A ball nut's bracket stands on a sheet carriage whose thickness varies. Packing under each side of the foot brings the nut to the height of its bearings.

- Datum: the foot's front face is x = 0, its centreline y = 0. The foot covers x −55 to 0 and y −35 to 35.
- M6 screws pass through at x −46 and −24, y ±28.
- Two 4 mm pins stand at (−50, −8) and (−26, 14); keep clear of them.
- Nominal gap: 0.5 mm, with thinner and thicker packing to choose from.
- A fitter must exchange the packing with the screws slackened but still in place. There is free space in front of the foot and at both sides.
- It stays clamped while the nut pushes with up to 540 N.
- Dry hall with light oil mist.
- Two per axis, 100 a year.

The packing has to leave sideways past two screws, so its two 6.6 mm slots are open toward the foot's centreline. Drawn outward by a little over 12 mm, it is free of them.

Each strip is 16 mm wide and runs the full 55 mm of the foot. Its inner edge lies at y 19, which is 3 mm from the nearer pin. The same flat piece, turned over, serves the other side.

Under the foot there would be nothing to grip, so the strip continues 10 mm past the front face. A 4 mm eye there takes a hook.

It is laser-cut from 0.5 mm stainless 304 shim stock. The stock brings the thickness, and other thicknesses use the same outline. Stainless needs no plating, which would change the height. Tumbling takes off the burr, which would otherwise hold the foot up.

The part in FreeCAD (millimetres):

```python
"""Shim. One lies under each side of the nut bracket. A tab with an eye stands out, by which it is drawn past the slackened screws."""

import FreeCAD as App
import Part
from FreeCAD import Vector

CLEARANCE = {2: 2.2, 2.5: 2.7, 3: 3.4, 4: 4.5, 5: 5.5, 6: 6.6}
SHIM_T, SHIM_W = 0.5, 16  # changed for thinner or thicker ones, to bring the nut to the height of the bearings
SHIM_TAB_L, SHIM_EYE_D = 10, 4
BRACKET_W = 70
BRACKET_L = 55
BRACKET_SCREWS = [(x, y) for x in (-46, -24) for y in (-28, 28)]


def slot(x, y):
    """Slot for a screw at x, y, open towards -y."""
    r = CLEARANCE[6] / 2
    z = -SHIM_T / 2
    a, b = Vector(x + r, y - SHIM_W, z), Vector(x + r, y, z)
    c, d = Vector(x - r, y, z), Vector(x - r, y - SHIM_W, z)
    wire = Part.Wire([
        Part.LineSegment(a, b).toShape(),
        Part.Arc(b, Vector(x, y + r, z), c).toShape(),
        Part.LineSegment(c, d).toShape(),
        Part.LineSegment(d, a).toShape(),
    ])
    return Part.Face(wire).extrude(Vector(0, 0, SHIM_T))


shim = Part.makeBox(BRACKET_L + SHIM_TAB_L, SHIM_W, SHIM_T, Vector(-BRACKET_L, BRACKET_W / 2 - SHIM_W, -SHIM_T / 2))
shim = shim.makeFillet(2, [e for e in shim.Edges if e.BoundBox.ZLength > SHIM_T / 2])
shim = shim.cut(Part.makeCylinder(SHIM_EYE_D / 2, SHIM_T, Vector(SHIM_TAB_L / 2, (BRACKET_W - SHIM_TAB_L) / 2, -SHIM_T / 2)))
for x, y in BRACKET_SCREWS:
    if y > 0:
        shim = shim.cut(slot(x, y))

result = shim
Part.show(result)
```
